A robot's wet cloth needs a carrier that clips under its rear half and spreads water evenly. Datum: the floor under the middle of the wheel axle; x sideways, y rearward, z up.

- Robot's underside: z 9.3, 2.7 mm thick, out to radius 168. A shallow recess, 1 mm deep, runs across it from y 41.5 to 49.5.
- Openings: 7.8 mm wide at x ±99.5, y 41.8 to 48.8; 8.8 mm wide at x ±76, y 137.2 to 141.1; holes of 4.2 mm at (±84, 122).
- Water drips at (-76, 104), 3 ml/min.
- Two runners at x ±7 reach to z 1.5 behind y 141.
- The cloth is 4 mm thick, presses up with 5 N and peels off by hand.
- Sills come from the front and may push back with 23 N.
- Fitted and removed without tools.
- 50,000 a year.

The plate hooks in at the front and swings up. Two toes reach over the robot's floor, and two square catches snap in behind. Each catch stands on a beam 2.4 mm thick, 22 mm from its root; 0.7 mm of bend costs 1.5 × 2.4 × 0.7/22² = 0.5 % strain. A tab at the beam's end releases it.

Two 4 mm pegs take a sill's push: 11.5 N each at 5.2 mm, about 10 MPa. The nose is a 30° ramp that starts in the recess and ends 1.5 mm above the floor, ahead of the cloth, so sills don't peel the cloth's edge.

Water runs in channels 2.6 mm wide, closed above by the robot's underside. They lead to the middle and fork twice, so the way to each of the four 1 mm holes, 72 mm apart, is equally long. The plate lies 3 mm above the floor, which squeezes the cloth by 1 mm. Three recesses take hook tape, and a notch clears the runners.

The model, in build123d:

```python
"""Mop plate."""

import functools
import math
from build123d import *

DRAFT = 0.6
FLOOR, FLOOR_TOP = 9.3, 12
SILL_ANGLE = 30
RIB_T = 1.6
DRIP_AT = (-76, 104)
MOP_R, MOP_Y, MOP_Z, MOP_LIP_Y, MOP_LIP_Z, MOP_TUCK = 160, 42, (3, 6), 58.5, 1.5, 0.9  # its nose is tucked into a rebate of the floor
MOP_TOE_X, MOP_TOE, MOP_PEG, MOP_PEG_D, MOP_NOTCH = 99.5, (7, 3.5, 2.5), (84, 122), 4, (11, 138)  # the toe: width, reach, thickness
MOP_CATCH = (76, 141)
MOP_CATCH_W = 8
MOP_BEAM_X = (54, 88)
MOP_BEAM_T = 2.4
MOP_SLIT = 2.2
MOP_BEAM_TOP, MOP_LEDGE = FLOOR - 0.5, FLOOR_TOP + 0.1
TAPE_AT = [(72, 70.5), (-72, 70.5), (0, 122)]
TAPE_SIZE = (120, 20, 0.5)
CHANNEL_W, CHANNEL_WALL, CHANNEL_PITCH, DRIP_PITCH, DRIP_D = 2.6, 1.5, 8, 72, 1
FAR = 260


def both(points):
    """The points, then their mirror images at -x."""
    return [(side * x, y) for side in (1, -1) for x, y in points]


def slope(degrees):
    return math.tan(math.radians(degrees))


def disc(d, at=(0, 0)):
    return Face(Wire.make_circle(d / 2, Plane((*at, 0))))


def poly(points, r=0):
    face = Face(Wire.make_polygon(points))
    return face.fillet_2d(r, face.vertices()) if r else face


def rect(x0, x1, y0, y1, r=0):
    return poly([(x0, y0), (x1, y0), (x1, y1), (x0, y1)], r)


def tile(at, w, h, r=0):
    return rect(at[0] - w / 2, at[0] + w / 2, at[1] - h / 2, at[1] + h / 2, r)


def prism(outline, start, end, draft=DRAFT, axis="z"):
    """The outline (x, y; along x: y, z; along y: x, z) drawn out from start to end, narrowing on the way."""
    plane, sign = {"z": (Plane.XY, 1), "x": (Plane.YZ, 1), "y": (Plane.XZ, -1)}[axis]
    root = plane.offset(sign * start)
    way = plane.z_dir * sign * (end - start)
    solid = Solid.extrude(outline.faces()[0].moved(root.location), way)
    if not draft:
        return solid
    sides = [face for face in solid.faces() if abs(face.normal_at().dot(plane.z_dir)) < 0.5]
    return solid.draft(sides, Plane(root.origin, z_dir=way), draft)


def turned(profile, at=(0, 0)):
    """The profile (radius, z) revolved about the upright through a point."""
    return Solid.revolve(Face(Wire.make_polygon([(at[0] + r, at[1], z) for r, z in profile])), 360, Axis((*at, 0), (0, 0, 1)))


def pad(outlines, start, end, draft=DRAFT, axis="z", mode=Mode.ADD):
    add([prism(outline, start, end, draft, axis) for outline in (outlines if isinstance(outlines, list) else [outlines])], mode=mode)


def pocket(outlines, mouth, bottom, draft=DRAFT, axis="z"):
    pad(outlines, mouth, bottom, draft, axis, Mode.SUBTRACT)


def bore(points, d, mouth, bottom, draft=0, axis="z"):
    pocket([disc(d, at) for at in points], mouth, bottom, draft, axis)


def sill_run(rise):
    return rise / slope(SILL_ANGLE)


def mop_outline(inset=0, front=MOP_Y):
    face = (disc(2 * (MOP_R - inset)) & rect(-FAR, FAR, front, FAR)).faces()[0]
    return face.fillet_2d(12 - inset, face.vertices())


def mop_notch():
    """For the chassis' tail skids."""
    return rect(-MOP_NOTCH[0], MOP_NOTCH[0], MOP_NOTCH[1], FAR, 4)


def mop_beams():
    """Each catch stands on a beam that bends forward when the tab at its end is pressed."""
    (x0, x1), y = MOP_BEAM_X, MOP_CATCH[1]
    return [poly([(side * x, y + dy) for x, dy in ((x0 - 2, -MOP_BEAM_T), (x1, -MOP_BEAM_T), (x1, 4), (x1 - 3.5, 4), (x1 - 3.5, 0), (x0 - 2, 0))][::side]) for side in (1, -1)]


def mop_body():
    """The plan, drawn down from the nose's top."""
    x, y = MOP_BEAM_X[0], MOP_CATCH[1] - MOP_BEAM_T - MOP_SLIT
    return prism(mop_outline() - [mop_notch(), rect(x, FAR, y, FAR), rect(-FAR, -x, y, FAR)] + mop_beams(), FLOOR + MOP_TUCK, MOP_LIP_Z)


def channels(width):
    """From under the nozzle the water forks twice, so that its way to each of the four holes is equally long."""
    x, y = DRIP_AT
    rows = [y - k * CHANNEL_PITCH for k in range(3)]
    runs = [(x, 0, rows[0], rows[0]), (0, 0, rows[1], rows[0]), (-DRIP_PITCH, DRIP_PITCH, rows[1], rows[1])]
    for fork in (-DRIP_PITCH, DRIP_PITCH):
        runs += [(fork, fork, rows[2], rows[1]), (fork - DRIP_PITCH / 2, fork + DRIP_PITCH / 2, rows[2], rows[2])]
    return disc(width + 2, DRIP_AT) + [rect(x0 - width / 2, x1 + width / 2, y0 - width / 2, y1 + width / 2) for x0, x1, y0, y1 in runs]


def drip_holes():
    return [((k - 1.5) * DRIP_PITCH, DRIP_AT[1] - 2 * CHANNEL_PITCH) for k in range(4)]


def mop_hooks():
    """Two toes that hook over the chassis' floor in front, and two square catches behind."""
    (width, reach, thick), ledge, y, top = MOP_TOE, MOP_LEDGE, MOP_CATCH[1], FLOOR + MOP_TUCK
    toe = [(MOP_Y, top), (MOP_Y, ledge), (MOP_Y - reach + 1, ledge), (MOP_Y - reach, ledge + 0.6), (MOP_Y - reach + 0.1, ledge + thick), (MOP_Y + thick - 0.1, ledge + thick), (MOP_Y + thick, top)]
    catch = [*[(y + (z - top) * slope(DRAFT), z) for z in (MOP_BEAM_TOP, ledge)], (y + 0.8, ledge), (y + 0.75, ledge + 0.6), (y - 0.8, ledge + 3.4), (y - MOP_BEAM_T + 0.3, ledge + 3.4),
             (y - MOP_BEAM_T + 0.1, MOP_BEAM_TOP)]
    return [prism(poly(side), x - w, x + w, 0, "x") & prism(tile((x, side[0][0]), w, 20), side[0][1], ledge + 4)
            for side, at, w in ((toe, MOP_TOE_X, width), (catch, MOP_CATCH[0], MOP_CATCH_W)) for x in (at, -at)]


@functools.cache
def make_mop_plate():
    low, high = MOP_Z
    top, heel, rear = FLOOR + MOP_TUCK, MOP_Y + sill_run(FLOOR - MOP_LIP_Z), MOP_CATCH[1] - MOP_BEAM_T - MOP_SLIT - 2
    section = [(MOP_Y - 1, top), (MOP_Y - 1, FLOOR), (MOP_Y, FLOOR), (heel, MOP_LIP_Z), (MOP_LIP_Y, MOP_LIP_Z), (MOP_LIP_Y + 0.1, low), (FAR, low), (FAR, high),
               (heel - 2, high), (MOP_Y + 4, FLOOR), (MOP_Y + 3.9, top)]
    with BuildPart() as plate:
        # the nose is a ramp that leads sills under the cloth's edge
        add(mop_body() & prism(poly(section), -FAR, FAR, 0, "x"))
        add([mop_body() & prism(beam, high, MOP_BEAM_TOP, 0) for beam in mop_beams()])
        inside = rect(-FAR, FAR, 0, rear - RIB_T)
        pad((mop_outline(4, heel) & rect(-FAR, FAR, 0, rear)) - (mop_outline(4 + RIB_T, heel + RIB_T) & inside), high, FLOOR)
        pad(channels(CHANNEL_W + 2 * CHANNEL_WALL) - channels(CHANNEL_W), high, FLOOR)
        bore(drip_holes(), DRIP_D, high, low)
        pocket([tile(at, TAPE_SIZE[0] + 0.6, TAPE_SIZE[1] + 0.6) for at in TAPE_AT], low, low + 2 * TAPE_SIZE[2], 0)
        r = MOP_PEG_D / 2
        add([turned([(0, high), (r + 0.1, high), (r, FLOOR), (r, FLOOR_TOP), (r - 1, FLOOR_TOP + 2), (0, FLOOR_TOP + 2)], at) for at in both([MOP_PEG])])
        add(mop_hooks())
    return plate.part


result = make_mop_plate()
```
